Where a screened cable enters the metal elbow of a pump plug, its earth core and braid have to reach the elbow. The same part holds the cable's rubber gland. Measure from the elbow's end face.
- Elbow: 28 mm bore; end face flat out to 32.6 mm diameter.
- Cable: 20 mm jacket, ending 5 mm inside the elbow. The earth core (1.3 mm bare) and the braid are soldered to the part there. Leave about 0.5 mm for the braid between part and bore.
- Gland: a flange 28 mm across and 4.7 mm thick on the jacket, to be squeezed by 0.5 to 1 mm.
- A screwed clamp body with a 33 mm bore presses from behind through a flat ring, 23.5 x 32 mm. It must come to a firm stop, metal on metal.
- Earth from one end of the cable to the other: at most 0.1 ohm.
- 0 to 60 C; 2,000 a year.

Soldering decides the material: the sleeve is turned from brass and tinned, so that solder wets it easily.

Its nose is 27 mm across and reaches 5 mm into the elbow, to where the jacket ends. That leaves 0.5 mm all round for the braid. The 22 mm bore passes the 20 mm jacket, and the nose still has a flat end about 2 mm wide for the 1.3 mm core.

Behind the nose, a 32 mm shoulder sits on the elbow's end face. A skirt runs back from it and forms a cup 4 mm deep. The gland's flange is 4.7 mm thick, so it is squeezed by 0.7 mm before the flat ring meets the skirt. From then on the clamp body's force passes through metal into the elbow, which keeps the earth joint tight and stops the rubber from being crushed further. The cup's 29.5 mm bore gives the flange room to spread.

The part in CadQuery (millimetres):

```python
"""Shield sleeve. Its nose pinches the braid in the elbow. The clamp body presses it home through its skirt, metal on metal.

z runs outward along the cable from the pump plug's axis; the elbow's end face lies at z = 38 (TAIL_END).
"""

import cadquery as cq

EDGE = 0.5
SHEET = 1.5
TAIL_END = 38
BODY_FLOOR = 45
SLEEVE_D, SLEEVE_BORE, SLEEVE_L, SLEEVE_T = 27, 22, 5, 1.5
SKIRT_D, SKIRT_BORE, SKIRT_END = 32, 29.5, BODY_FLOOR - SHEET

result = (
    cq.Workplane("XY", origin=(0, 0, TAIL_END - SLEEVE_L))
    .circle(SLEEVE_D / 2)
    .extrude(SLEEVE_L)
    .faces("<Z")
    .edges()
    .chamfer(EDGE)
    .faces(">Z")
    .workplane()
    .circle(SKIRT_D / 2)
    .extrude(SKIRT_END - TAIL_END)
    .faces(">Z")
    .workplane()
    .cboreHole(SLEEVE_BORE, SKIRT_BORE, SKIRT_END - TAIL_END - SLEEVE_T)
)
```
